- Job: a lever at a robot's elbow that passes the level of the turntable on to the wrist. It links two tie rods.
- Datum: elbow axis; x forward, y up, z to the right.
- Hub: two taper roller bearings 50 × 80 × 20 with seals and collars, filling z = 133 to 241.
- Front rod pin: 30 mm, 320 mm from the axis, 40° above level in front. The rod's eye ends at z = 200.
- Rear rod pin: 30 mm, 350 mm out, 27° above level behind. The eye starts at z = 240.
- Each pin grips 40 mm of this part.
- Rod loads, push or pull: 12 kN in front, 9.5 kN behind. The rods come as near as 20° and 23° to their levers.
- The pins' positions set how level the load hangs.
- Dusty hall; 300 a year.

The rods pull nearly along the levers at the ends of travel, and from opposite sides. A triangular frame suits that: three bars, about 50 mm wide and 30 mm thick, join the hub and the two pins round an open window.

Each rod's centre line lies 50 mm beside the frame's middle, which bends the bars sideways. A 10 mm tooling hole through each bar leaves 40 mm of its width. If one bar takes it all, 12 kN × 50 mm / 6000 mm³ = 100 MPa. Ductile iron yields at about 320.

Sand casting gives the frame, a hub cored for the bearings and thicker bosses in one piece, and 300 a year carries the pattern. Walls lean 2°, and machined faces have 3 mm to spare.

The bosses are faced to 40 mm, from z = 200 to 240, so the collars of both rods meet them directly. Hub seats and pin holes are bored in one set-up, because their spacing decides how level the tool stays.

The model, in CadQuery:

```python
"""Rocker."""

import math
import cadquery as cq

LIMB, FRONT_LIMB = 350, 320  # short sides of the parallelograms
FRONT_ANGLE = 40
REAR_ANGLE = 153
ROCKER_Z = 220
ROCKER_HUB_Z = 187
LUG = 40  # thickness of a lug that carries a tie rod
DRAFT = 2
STOCK = 3  # on machined faces
LEAD_IN = 0.8
CUP_PRESS = 0.04  # off the bore of a bearing's cup
TOOLING_HOLE = 10  # castings are screwed to the machine's table through these
NOSE_R = 57
WRIST_OUTER, WRIST_WIDE, WRIST_LAND, WRIST_SEAL, WRIST_HALF = 80, 20, 73, 8, 52  # 32010, in the hub
ROD_BORE = 30  # 32006
LEAN = math.tan(math.radians(DRAFT))


def polar(r, angle):
    return r * math.cos(math.radians(angle)), r * math.sin(math.radians(angle))


def belt(circles, z, grow=0):
    """The outline that runs anticlockwise round circles (x, y, r)."""
    circles = [(cq.Vector(x, y, z), r + grow) for x, y, r in circles]
    pairs = list(zip(circles, circles[1:] + circles[:1]))
    normals = [math.degrees(math.atan2((q - p).y, (q - p).x) - math.acos((r - s) / (q - p).Length)) for (p, r), (q, s) in pairs]
    edges = []
    for k, ((p, r), (q, s)) in enumerate(pairs):
        sweep = (normals[k] - normals[k - 1]) % 360
        edges.append(cq.Edge.makeThreePointArc(*[p + cq.Vector(*polar(r, normals[k - 1] + sweep * t)) for t in (0, 0.5, 1)]))
        edges.append(cq.Edge.makeLine(p + cq.Vector(*polar(r, normals[k])), q + cq.Vector(*polar(s, normals[k]))))
    return cq.Wire.assembleEdges(edges)


def slab(circles, half, lean=LEAN):
    """A cast plate round the circles, widest at the parting."""
    wires = [belt(circles, ROCKER_Z + h, -lean * abs(h)) for h in (-half, 0, half)]
    return cq.Workplane(obj=cq.Solid.makeLoft(wires, True))


def spun(profile):
    """A body of revolution about z through (r, z)."""
    return cq.Workplane("XZ").polyline(profile).close().revolve(360, (0, 0, 0), (0, 1, 0))


def boss(at, r, z0, z1, edge, seam):
    """A round cast boss, widest at the parting."""
    profile = [(0, z0), (r - LEAN * (ROCKER_Z - z0), z0), (r, ROCKER_Z), (r - LEAN * (z1 - ROCKER_Z), z1), (0, z1)]
    return (
        spun(profile)
        .edges("<Z or >Z").fillet(edge)
        .rotate((0, 0, 0), (0, 0, 1), seam)
        .translate((*at, 0))
    )


def blended(body, other, radius):
    """Two cast bodies run together with a fillet."""
    old = cq.Compound.makeCompound(body.edges().vals() + other.edges().vals())

    def is_new(edge):
        middle = cq.Vertex.makeVertex(*edge.positionAt(0.5).toTuple())
        return middle.distance(old) > 1e-3

    return body.union(other).edges().filter(is_new).fillet(radius)


def seat(at, z, d, depth=0, up=1, fit=False):
    """The cutter of a round face, recess or bore; a fit gets its lead-in."""
    r, top = d / 2, 2 * STOCK
    mouth = [(r + LEAD_IN, top), (r + LEAD_IN, 0), (r, -LEAD_IN)] if fit else [(r, top)]
    tool = spun([(0, top), *mouth, (r, -depth), (0, -depth)])
    face = cq.Plane(origin=(*at, z), xDir=(1, 0, 0), normal=(0, 0, up))
    return cq.Workplane(obj=tool.val().moved(cq.Location(face)))


FRONT_PIN = polar(FRONT_LIMB, FRONT_ANGLE)
REAR_PIN = polar(LIMB, REAR_ANGLE)
ORIGIN = (0, 0)

# the casting
frame = (
    slab([(0, 0, 48), (*FRONT_PIN, 28), (*REAR_PIN, 28)], 15)
    .cut(slab([(-5, 62, 36), (145, 160, 14), (-194, 133, 14)], 16, lean=-LEAN))
    .edges("<Z or >Z").fillet(7)
)
hub = boss(ORIGIN, NOSE_R, ROCKER_HUB_Z - WRIST_HALF - STOCK, ROCKER_HUB_Z + WRIST_HALF + STOCK, 3, 270)
rocker = blended(frame, hub, 3)
for at in (FRONT_PIN, REAR_PIN):
    rocker = blended(rocker, boss(at, 37, ROCKER_Z - LUG / 2 - STOCK, ROCKER_Z + LUG / 2 + STOCK, 4, 90), 3)

# both faces and both bearing seats of the hub, and the land between the seats
shoulder = WRIST_HALF + 2 - (WRIST_SEAL + 3) - WRIST_WIDE  # half the distance between the bearings
for up in (1, -1):
    z = ROCKER_HUB_Z + up * WRIST_HALF
    rocker = rocker.cut(seat(ORIGIN, z, 2 * NOSE_R + 2, up=up))
    rocker = rocker.cut(seat(ORIGIN, z, WRIST_OUTER - CUP_PRESS, WRIST_HALF - shoulder, up, True))
rocker = rocker.cut(seat(ORIGIN, ROCKER_HUB_Z + shoulder, WRIST_LAND, 2 * shoulder + 1))

# lug faces and pin bores
for at in (FRONT_PIN, REAR_PIN):
    rocker = rocker.cut(seat(at, ROCKER_Z + LUG / 2, 78))
    rocker = rocker.cut(seat(at, ROCKER_Z - LUG / 2, 78, up=-1))
    rocker = rocker.cut(seat(at, ROCKER_Z + LUG / 2, ROD_BORE, LUG + STOCK + 1, fit=True))

# tooling holes
rocker = (
    rocker.copyWorkplane(cq.Workplane("XY", origin=(0, 0, ROCKER_Z + 15)))
    .pushPoints([polar(LIMB / 2, FRONT_ANGLE - 4), polar(LIMB / 2, REAR_ANGLE + 4), (-30, 186)])
    .hole(TOOLING_HOLE)
)

result = rocker
```
